- Purpose: press a servo, lying on its side, into its seat on a robot arm's wrist.
- Datum: the wrist's pitch axis; x forward, y up.
- Servo: flat side of the case, x = −30.3 to 10.1, y = −55.5 to −18.8. Its horn turns below y = −58.
- Two M3 bolts clamp it, at (14, −31) and (−41, −31). The second has a 6 mm spacer as long as the case is wide; the first has none.
- A thin sensor cable crosses the outer face near the upper edge at x = −38, and must be held by a 2.5 mm cable tie.
- Load: the servo stalls at 0.54 N m about its upright output axis, which tries to prise this part off.
- Indoors; one piece a year.

The seat on the other side locates the servo, so this part only has to be flat and stiff enough. It is a rectangle of 4 mm plywood, 67 × 35 mm, routed with three 3.2 mm holes.

It spans both bolts and covers the case from above its upper end down to y = −49, well clear of the horn. At stall the case, 40.4 mm long, pushes one of its ends against the plate with 540 / 40.4 = 13 N. The bolt nearer that end takes most of it: up to 12 N in front, 11 N at the rear. The rear bolt stands 10.7 mm beyond the case, so the plate bends there with about 115 N mm; over a 35 × 4 mm section that is 1.2 MPa. The spacer stops that overhanging end from being drawn in when the bolt is tightened.

The third hole, at (−38, −22), lies 8 mm below the upper edge. The tie passes through it and over the edge, and holds the cable flat on the outside.

CAD program (FreeCAD, mm):

```python
"""Wrist cheek."""

import FreeCAD as App
import Part
from FreeCAD import Vector

PLY = 4
EDGE_R = 1  # eased corners
M3_HOLE = 3.2
WRIST_REAR, WRIST_FRONT, WRIST_TOP, WRIST_BOTTOM = -48, 19, -16, -51
CHEEK_SHIFT = (2, 2)  # forward and up from the edges above, which are those of the plate with the servo's seat
WRIST_BOLTS = [(14, -31), (-41, -31)]  # the rear one, beyond the case, has a spacer as long as the case is wide
LEAD_TIE_AT = (-38, -22)


def wrist_blank(shift=(0, 0)):
    corner = Vector(WRIST_REAR + shift[0], WRIST_BOTTOM + shift[1], 0)
    blank = Part.makeBox(WRIST_FRONT - WRIST_REAR, WRIST_TOP - WRIST_BOTTOM, PLY, corner)
    blank = blank.makeFillet(EDGE_R, [e for e in blank.Edges if e.BoundBox.ZLength > PLY / 2])
    for x, y in WRIST_BOLTS:
        blank = blank.cut(Part.makeCylinder(M3_HOLE / 2, PLY + 2, Vector(x, y, -1)))
    return blank


cheek = wrist_blank(CHEEK_SHIFT)
cheek = cheek.cut(Part.makeCylinder(M3_HOLE / 2, PLY + 2, Vector(*LEAD_TIE_AT, -1)))

result = cheek
Part.show(result)
```
